Design the plate that locates the punches in the first section of a panel stamping tool. Panel features must lie within 0.15 mm. Sizes are in mm from its middle, x with the feed; punches and pins seat on a hardened backing.

- Profile punches, screwed to the backing, corners R3.5: 112 x 44 at (36, ±160), 10 x 220 at (86, 0), 8 x 56 at (143, 0).
- Round punches, 7.98 shank, 11 x 5 head, each pulled with 0.5 kN: (-41, ±187), (145, ±160).
- Guide pins, 22.03 seat, 25 x 5 head: (±216, ±227).
- 12 mm dowels, 16 deep: (-166, -220), (166, 220).
- 32 mm spring holes: (-181/-91/189, ±45/±125), (-1/49, ±45/±110), (134, ±110).
- 12 mm bolts: (-211/-71/-31/219, ±85), (-41, ±125).

Room: x -265 to 261, y ±259, 22 deep. 40 strokes a minute, ten plates a year.

Position is what this plate is for; the backing takes the cutting blows. The holder can therefore stay unhardened. I chose 42CrMo4, milled and ground, with the punch openings and pin seats wire eroded in one set-up and the pin seats jig ground last.

Profile punches pass through plain openings, because their screws hold them. Each has 0.01 mm of play at a flank and 0.03 mm at an end.

Round punches and pins are trapped by their heads. The counterbores are 5.1 mm deep for 5 mm heads, so no head can hold the plate off its backing. A punch's pull of 500 N on a 45 mm² shoulder is only 11 MPa.

One dowel seat is round, 12.03 mm. The other is a slot of the same width, 14 mm long and aimed at the first, so it only stops rotation. Both end 3.5 mm short of the front, which keeps the dowels from dropping through.

The plate is 20 mm thick, 2 mm less than the room. Eight M10 threads clamp it against the backing.

The model, in CadQuery:

```python
"""Punch holder 1."""

import math
import cadquery as cq

PITCH = 145
LINE = [PITCH * k for k in range(-4, -1)]  # where one panel meets the next
STATION = [x - 68 for x in LINE]
END_ROOM = 0.02  # added to a holder's slip fit at each end of a punch
PLAY = 0.03
SLIP = 0.02
SEAMS, SEAM_GAP, PLATE_W, EDGE = (-800, -278), 1, 500, 1
HOLDER_T, PUNCH_BACK_T = 20, 20
CLEAR = {8: 9, 12: 13.5}
DOWEL_D = 12
DOWEL_L = 60
DOWEL_IN = 24
DRIFT_D = 8
DOWEL_SLOT = (DOWEL_D + 2, DOWEL_D + PLAY)  # a section's second dowel only keeps it from turning
DOWEL_POCKET = (DOWEL_D + PLAY, DOWEL_L - DOWEL_IN - PUNCH_BACK_T + 0.5)
COLLAR, COLLAR_H, COLLAR_FLOAT = 3, 5, 0.1  # larger than the body by, high, and below the plate's back by
PIN_SEAT_D = 22
PIN_INSET = 45
PIN_Y = 227
SHANK_D = 8
CORNER = 3.5
SPRING_HOLE = 32


def rows(xs, *ys):
    """Places at each x, at each y on both sides of the strip's centre line."""
    return [(x, side * y) for x in xs for y in ys for side in ((-1, 1) if y else (1,))]


def inset(by):
    """The x of places so far in from both ends of the section."""
    return [SEAMS[0] + by, SEAMS[1] - by]


MID = sum(SEAMS) / 2
LENGTH = SEAMS[1] - SEAMS[0] - SEAM_GAP
SCREW_INSET, DOWEL_INSET, DOWEL_Y, PILOT_Y, BOSS_Y, BOSS_STEP = 18, 95, 220, 187, 160, 36
SCREW_Y = PLATE_W / 2 - SCREW_INSET
PINS = rows(inset(PIN_INSET), PIN_Y)
SCREWS = rows(inset(SCREW_INSET) + [MID], SCREW_Y)
SCREWS += rows((-605, -424), 0)
DOWELS = list(zip(inset(DOWEL_INSET), [-DOWEL_Y, DOWEL_Y]))
PILOT_HOLES, BOSS_HOLES = rows(LINE[:1], PILOT_Y), rows([STATION[2] - BOSS_STEP], BOSS_Y)
PIERCINGS = PILOT_HOLES + BOSS_HOLES
KNOCK_INSET, KNOCK_STEP, KNOCK_Y = 70, 45, 238
JACK_D, FACE_JACKS, BACK_JACKS = 8, rows(inset(KNOCK_INSET), KNOCK_Y), rows(inset(KNOCK_INSET + KNOCK_STEP), KNOCK_Y)
SPRINGS = rows((-720, -630, -350), 45, 125)
SPRINGS += rows((-540, -490), 45, 110) + rows([-405], 110)  # these clamp the strip round the boss punches
BOLTS = rows((-750, -570, -320), 85)
BOLTS += rows([-610], 85) + rows([-580], 125)  # the long strippers' middles carry most of the preload
PUNCHES = {
    "Boss punch": (112, 44, rows([STATION[1]], BOSS_Y)),
    "Long slot punch": (10, 220, [(STATION[1] + 50, 0)]),
    "Short slot punch": (8, 56, [(STATION[2] - 38, 0)]),
}
HOLDER_SEATS = [(PINS, PIN_SEAT_D), (PIERCINGS, SHANK_D)]
HOLDER_HOLES = [(SPRINGS, SPRING_HOLE), (BOLTS, CLEAR[12]), (DOWELS, DRIFT_D),
                (BACK_JACKS, CLEAR[JACK_D])]  # long eye bolts lift holder and backing as one


def seat(d):
    """Diameter and depth of the counterbore for a collar."""
    return d + COLLAR + 1, COLLAR_H + COLLAR_FLOAT


# The plate is cut in the strip's coordinates
plate = (
    cq.Workplane("XY")
    .box(LENGTH, PLATE_W, HOLDER_T, centered=(True, True, False))
    .faces("|Z").edges().chamfer(EDGE)
    .translate((MID, 0, 0))
)

# Punch seats, with room at both ends of the longer side
for length, width, places in PUNCHES.values():
    if length > width:
        length += 2 * END_ROOM
    else:
        width += 2 * END_ROOM
    punches = (
        cq.Workplane("XY")
        .pushPoints(places)
        .rect(length + SLIP, width + SLIP)
        .extrude(HOLDER_T)
        .edges("|Z").fillet(CORNER + SLIP / 2)
    )
    plate = plate.cut(punches)

# Through holes, and counterbored seats for the collars
plate = plate.faces(">Z").workplane(origin=(0, 0, 0))
for places, d in HOLDER_HOLES + [(SCREWS, 10), (FACE_JACKS, JACK_D)]:
    plate = plate.pushPoints(places).hole(d)
for places, d in HOLDER_SEATS:
    plate = plate.pushPoints(places).cboreHole(d, *seat(d))

# One dowel sits in a round pocket, the other in a slot along the line between them
first, second = DOWELS
plate = plate.pushPoints([first]).hole(*DOWEL_POCKET)
angle = math.degrees(math.atan2(second[1] - first[1], second[0] - first[0]))
dowel_slot = (
    cq.Workplane("XY")
    .rect(*DOWEL_SLOT)
    .extrude(DOWEL_POCKET[1])
    .edges("|Z").fillet(CORNER)
    .rotate((0, 0, 0), (0, 0, 1), angle)
    .translate((second[0], second[1], HOLDER_T - DOWEL_POCKET[1]))
)

result = plate.cut(dowel_slot).translate((-MID, 0, 0))
```
